- Covers and stiffens a robot's upper arm, and supports the shoulder hinge on the side away from its gear.
- Frame: Z is the shoulder axis, X the arm. The driven half meets this one at z = 0; this half is at positive z.
- Shoulder barrel: 72 mm across, ending at z = 29.5, with a 62.02 mm seat for a 50 x 62 x 6 bearing. About 120 N radial.
- The shoulder barrel hangs from a drop link 72 mm across, with flats at z = ±29.5 as far as 62 mm from the shoulder axis. The link points along -X when the arm hangs straight. The arm swings 130° either way from there and must clear the link.
- A 43 mm circuit board stands still in the barrel, its leads reaching z = 33. It must be reachable with a 59.5 mm cap, 3 mm deep, taken off.
- Elbow barrel: 72 mm, axis at x = 270. Its tang, 29.9 mm wide and up to z = 21, reaches 64 mm back, 16° towards +Y. It has 5.5 mm holes 52 mm out, ±8.5 mm, and a cable hole at z = 16. The forearm's ear, 72 mm across, turns about the elbow axis from z = 30 up.
- The driven half has M5 threads under those holes and at (76, -2), (84, 26), and 4 mm pins at (90, -11), (204, -3). The screws are M5 x 45 with button heads, 2.75 mm high.
- 60 a year.

The bearing's place decides the ear. A spigot 50.01 mm across enters the barrel, and the bearing's inner ring is pressed up to a shoulder on it. The outer ring floats in the barrel, so the gear alone fixes the arm endways. The spigot is bored to 46 mm, which lets the arm turn round the 43 mm board and leaves the board open to a screwdriver once the cap is off.

The half is milled from 6061, skin first on a carrier, then the inside in soft jaws. It is hollow from x = 92 to 200, with walls of about 3 mm.

At the elbow, the socket's roof lies at z = 20.97, 0.03 mm below the tang's top, so the screws nip the tang firmly. All four M5 heads sit in counterbores at z = 25, under the skin, where cloth can't catch. The two dowel holes are 4.03 mm, a sliding fit on the pins.

A slot 8.5 mm wide joins the hollow to the tang's cable hole.

CAD program (CadQuery, mm):

```python
"""Upper arm far."""

import math
import cadquery as cq

CLEAR = {2: 2.4, 2.5: 2.9, 3: 3.4, 4: 4.5, 5: 5.5, 6: 6.6, 10: 11, 12: 12.5}
PRESS = 0.01
DROP_D = 72
BARREL_D = 72
HALF = 30  # between the middle of a hinge and its ears
IDLER_W = 6
RING_D = 58  # bore of the cap's O-ring
RECESS_D = RING_D + 1.6
GAP = 0.5  # running gap between two links
IDLER_BORE = 50
SPIGOT_BORE = 46
EAR_T = 7
EAR_EDGE = 1
CAP_T = 3
UPPER_ARM = 270
SOCKET_W, TANG_L, TANG_Z, TANG_R, TANG_ANGLE = 30, 64, (-12, 21), 4.5, 164
TANG_SCREWS = [(52, -8.5), (52, 8.5)]
TANG_CABLE_Z = 16
HEAD_SEAT = 25
TANG_NIP = 0.03  # the upper arm's socket is so much shallower than the tang, so that its screws clamp it
UPPER_ROWS = [(0, -30, 32, 35.5, 4), (40, -26, 36, 35.5, 3.4), (70, -21, 40, 34.5, 2.5), (110, -15, 46, 31.5, 2.15), (150, -11, 51, 30.5, 2.1),
              (185, -10, 52, 30, 2.15), (218, -13, 44, 29, 2.5), (256, -20, 29, 28, 3)]
UPPER_ROOM, UPPER_DOME, UPPER_WALL = (92, 200), 22, 3
NOSE_SCREWS, UPPER_DOWELS, DOWEL_D, DOWEL_L = [(76, -2), (84, 26)], [(90, -11), (204, -3)], 4, 16
PITCH_RANGE = (-130, 130)


def polar(r, angle):
    return r * math.cos(math.radians(angle)), r * math.sin(math.radians(angle))


def turn(point, angle, about=(0, 0)):
    c, s = polar(1, angle)
    return about[0] + c * point[0] - s * point[1], about[1] + s * point[0] + c * point[1]


def row_at(rows, x):
    """The row at x, on curves that pass through the given rows and never overshoot them."""
    rates = [[(v - u) / (b[0] - a[0]) for u, v in zip(a, b)] for a, b in zip(rows, rows[1:])]
    slopes = [rates[0], *([2 * p * q / (p + q) if p * q > 0 else 0 for p, q in zip(a, b)] for a, b in zip(rates, rates[1:])), rates[-1]]
    k = max(i for i in range(len(rows) - 1) if rows[i][0] <= x + 1e-9)
    h = rows[k + 1][0] - rows[k][0]
    t = (x - rows[k][0]) / h
    return [(1 + 2 * t) * (1 - t) ** 2 * a + t * (1 - t) ** 2 * h * p + t * t * (3 - 2 * t) * b + t * t * (t - 1) * h * q
            for a, b, p, q in zip(rows[k], rows[k + 1], slopes[k], slopes[k + 1])]


def section(x, front, back, half, full):
    """A closed oval across X, between an ellipse and a rounded square."""
    points = []
    for k in range(24):
        c, s = polar(1, 15 * k + 30)
        r = (abs(c) ** full + abs(s) ** full) ** (-1 / full)
        points.append(cq.Vector(x, (front + back) / 2 + r * c * (back - front) / 2, r * s * half))
    return cq.Wire.assembleEdges([cq.Edge.makeSpline(points, periodic=True, parameters=list(range(25)))])


def skin(rows, count):
    """A link's smooth outer body, lofted through even sections."""
    return cq.Solid.makeLoft([section(*row_at(rows, rows[-1][0] * k / count)) for k in range(count + 1)])


def hollow():
    """The room inside the arm, domed at both ends."""
    sections = []
    for k in range(25):
        t = (1 - math.cos(math.pi * (k + 0.5) / 25)) / 2
        x, front, back, half, full = row_at(UPPER_ROWS, UPPER_ROOM[0] + t * (UPPER_ROOM[1] - UPPER_ROOM[0]))
        f = math.sqrt(1 - (1 - min(x - UPPER_ROOM[0], UPPER_ROOM[1] - x, UPPER_DOME) / UPPER_DOME) ** 2)
        middle, deep = (front + back) / 2, f * ((back - front) / 2 - UPPER_WALL)
        sections.append(section(x, middle - deep, middle + deep, f * (half - UPPER_WALL), full))
    return cq.Solid.makeLoft(sections)


def screw_holes(points):
    """Clearance holes from the parting face, with room for the heads above their seats."""
    heads = cq.Workplane("XY").workplane(offset=HEAD_SEAT).pushPoints(points).circle(10.5 / 2).extrude(HALF + EAR_T - HEAD_SEAT)
    return cq.Workplane("XY").pushPoints(points).circle(CLEAR[5] / 2).extrude(HEAD_SEAT).union(heads)


face, r = HALF + EAR_T, BARREL_D / 2

# The notch lets the drop link come to the ends of the pitch range
swing, reach = 180 - PITCH_RANGE[1], DROP_D / 2 + 1.5
apex = reach / math.sin(math.radians(swing))
notch = [turn((90, 0), -swing, (apex, 0)), (apex, 0), turn((90, 0), swing, (apex, 0))]
notch_cut = (
    cq.Workplane("XY")
    .workplane(offset=-HALF)
    .polyline([(-r, notch[0][1]), *notch, (-r, notch[-1][1])])
    .close()
    .extrude(2 * HALF)
)

# The ear, with the seat of the idler bearing; its seam faces away from the arm
seat, tip = (IDLER_BORE + PRESS) / 2, HALF - GAP - IDLER_W
ear = (
    cq.Workplane("XZ")
    .moveTo(0, tip)
    .lineTo(seat - 0.3, tip)
    .lineTo(seat, tip + 0.3)
    .lineTo(seat, HALF - GAP)
    .lineTo(seat + 0.9, HALF - GAP)
    .lineTo(seat + 0.9, HALF)
    .lineTo(r, HALF)
    .lineTo(r, face - EAR_EDGE)
    .tangentArcPoint((-EAR_EDGE, EAR_EDGE))
    .lineTo(0, face)
    .close()
    .revolve(360, (0, 0, 0), (0, 1, 0))
    .rotate((0, 0, 0), (0, 0, 1), 180)
)

# The spigot's bore and the recess of the cap
recess_r = RECESS_D / 2
bore = (
    cq.Workplane("XZ")
    .polyline([(0, 0), (SPIGOT_BORE / 2, 0), (SPIGOT_BORE / 2, face - CAP_T), (recess_r, face - CAP_T),
               (recess_r, face - 0.3), (recess_r + 0.3, face), (0, face)])
    .close()
    .revolve(360, (0, 0, 0), (0, 1, 0))
)

# The far end, in the frame of the tang: barrel, socket, cable slot and screws
side = SOCKET_W / 2
socket = (
    cq.Workplane("XY")
    .workplane(offset=TANG_Z[0])
    .polyline([(28, side + 6), (28, -side - 6), (37, -side), (TANG_L + 1, -side), (TANG_L + 1, side), (37, side)])
    .close()
    .extrude(TANG_Z[1] - TANG_Z[0] - TANG_NIP)
    .edges("|Z and >X")
    .fillet(TANG_R)
)
cable = cq.Workplane("XY").center(TANG_L + 9, 0).slot2D(26 + 8.5, 8.5).extrude(TANG_CABLE_Z + 4)
tang = (
    cq.Workplane("XY")
    .circle((BARREL_D + 0.4) / 2)
    .extrude(DROP_D, both=True)
    .union(socket)
    .union(cable)
    .union(screw_holes(TANG_SCREWS))
    .rotate((0, 0, 0), (0, 0, 1), TANG_ANGLE)
    .translate((UPPER_ARM, 0, 0))
)

dowels = cq.Workplane("XY").pushPoints(UPPER_DOWELS).circle((DOWEL_D + 0.03) / 2).extrude(DOWEL_L / 2 + 1)

# Only the half above the parting face is kept
below = cq.Workplane("XY").box(600, 200, 100).translate((0, 0, -50))

result = (
    cq.Workplane(obj=skin(UPPER_ROWS, 16))
    .cut(below)
    .cut(notch_cut)
    .union(ear)
    .cut(bore)
    .cut(cq.Workplane(obj=hollow()))
    .cut(tang)
    .cut(screw_holes(NOSE_SCREWS))
    .cut(dowels)
)
```
